Where the main cable bundle comes up through our robot's turning axis, it has to be held firmly, so that all the twisting happens below. A standard two-screw block clamp grips it. You design what carries the clamp.

Datum: the flat face of a cast post, halfway between two clearance holes for M8 screws, which are 42 mm apart in line and come through from behind. The bundle runs parallel to the post's face and square to the line of holes, with its centre 77 mm out and 3 mm below the datum. The clamp is 86 mm long outward from the post, 30 mm wide and 66 mm high, with the bundle in its middle and two M6 screws 66 mm apart. Reckon with 300 N in any direction at the bundle. Wet at times; 300 a year.

A shelf at right angles to the post is all this takes, so I saw it from standard 120 × 80 × 8 mm steel angle, 30 mm wide to match the clamp. A slice of angle needs neither bending nor welding.

The 80 mm leg lies on the post and has two M8 threads, since the screws come from behind. The shelf's top is 36 mm below the middle of those holes, which puts the bundle at its height. At 120 mm the shelf ends level with the clamp. Its two M6 threads stand 44 and 110 mm from the post.

300 N down at the bundle bends the shelf where it leaves the leg: 300 × 69 / 320 = 65 MPa. 300 N up is worse: it pulls the leg's foot off the post and bends the leg across the lower M8 hole, which leaves 22 mm of its width: 300 × 73 / 235 = 93 MPa. Both are well inside S235. Holes are drilled and tapped in a jig, then the piece is tumbled and zinc plated.

The part in FreeCAD (millimetres):

```python
"""Trunk bracket. The brief's datum is at (0, -70, 0): the post's face lies at y = -70, the shelf runs out along +y, and z points up."""

import FreeCAD as App
import Part
from FreeCAD import Vector

UP = Vector(0, 0, 1)
NEAR = Vector(0, -1, 0)
SIDES = (-1, 1)  # near, far


def drill(part, spots, out, d, depth):
    """Cuts like holes from their mouths inward."""
    tools = [Part.makeCylinder(d / 2, depth + 2, at + out * 2, out * -1) for at in spots]
    return part.cut(tools)


BRACKET_Y, BRACKET_SCREWS = -70, 42  # face that a cable bracket stands on, and the distance of its screws
BRACKET_LEG, BRACKET_T, BRACKET_WIDTH, BRACKET_TONGUE = 80, 8, 30, -36  # angle to EN 10056
BRACKET_THREADS = [Vector(0, BRACKET_Y, s * BRACKET_SCREWS / 2) for s in SIDES]
TRUNK_TONGUE = 120
CLAMP_Y = 7
CLAMP_PITCH = 66
CLAMP_THREADS = [Vector(0, CLAMP_Y + s * CLAMP_PITCH / 2, BRACKET_TONGUE) for s in SIDES]

corner = Vector(-BRACKET_WIDTH / 2, BRACKET_Y, BRACKET_TONGUE - BRACKET_T)
tongue = Part.makeBox(BRACKET_WIDTH, TRUNK_TONGUE, BRACKET_T, corner)
leg = Part.makeBox(BRACKET_WIDTH, BRACKET_T, BRACKET_LEG, corner)
bracket = tongue.fuse(leg).removeSplitter()
bracket = drill(bracket, BRACKET_THREADS, NEAR, 8, BRACKET_T + 1)
bracket = drill(bracket, CLAMP_THREADS, UP, 6, BRACKET_T + 1)

result = bracket
Part.show(result)
```
